Under a robotic mower hang sensors that feel grass by its effect on a metal electrode; this part holds one electrode down in the grass and insulates it. The datum is the underside of the mower's floor, 52.5 mm above the ground. A centring ring there is 25.6 mm across outside and 2 mm high. In its middle is a boss 11.2 mm across and 2 mm high, with an O-ring in a 6.9 mm pocket that opens downward. The electrode is an M5 bolt, 45 mm long with a 10 mm head, pushed up from below and held by nuts above the floor, which take up the top 10 mm. Its head should hang some 30 to 35 mm below the floor. Driven against a kerb, the part may take 75 N sideways at 27.5 mm below the floor. At six per mower, 24,000 are needed each year.

The part is a spacer that must insulate, seal and stand a knock. I mould it in glass-filled polypropylene, which hardly takes up water and is stiff enough.

It is a cup 30 mm across and 31.5 mm high, open at the top, with a tube in the middle for the bolt. The cup's rim fits over the centring ring with 0.2 mm to spare and rests on the floor. The tube ends 2 mm lower, on the boss. When the nut is tightened, the tube closes the pocket and shuts in the O-ring. Its bore starts at 5.3 mm, so the M5 thread passes.

The kerb's 75 N at 27.5 mm makes 2.1 N m. On a 30 mm cup with a 2 mm wall that is about 2 MPa, and the bolt holds it down with some 140 N at 15 mm from the rim.

Walls of 2 to 3 mm cool fairly evenly, everything has draft toward the open end, and the lower edge is rounded by 2.5 mm.

The model, in build123d:

```python
"""Probe body. z = 0 is its closed lower end; the underside of the mower's floor lies at z = PROBE_H."""

import functools
import math
from build123d import *

DRAFT = 0.6
FLOOR_Z = 52.5
PROBE_D = 30
PROBE_Z = 21
GLAND_H = 2
PROBE_TUBE_R = 5.6
PROBE_BORE = 5.3  # passes the electrode's M5 thread


def tan(degrees):
    return math.tan(math.radians(degrees))


PROBE_H = FLOOR_Z - PROBE_Z


@functools.cache
def make_probe_body():
    """The electrode draws its inner tube against the gland under the floor, and so shuts the O-ring in."""
    lean, r, bore = PROBE_H * tan(DRAFT), PROBE_D / 2, PROBE_BORE / 2
    with BuildPart() as probe:
        with BuildSketch(Plane.XZ) as section:
            Polygon((bore, 0), (r - lean, 0), (r, PROBE_H), (r - 2, PROBE_H), (r - 2 - lean, 2.2), (PROBE_TUBE_R, 2.2), (PROBE_TUBE_R - lean, PROBE_H - GLAND_H), (bore + lean, PROBE_H - GLAND_H), align=None)
            fillet(section.vertices().sort_by_distance((r, 0, 0))[0], 2.5)
        revolve(axis=Axis.Z)
    return probe.part


result = make_probe_body()
```
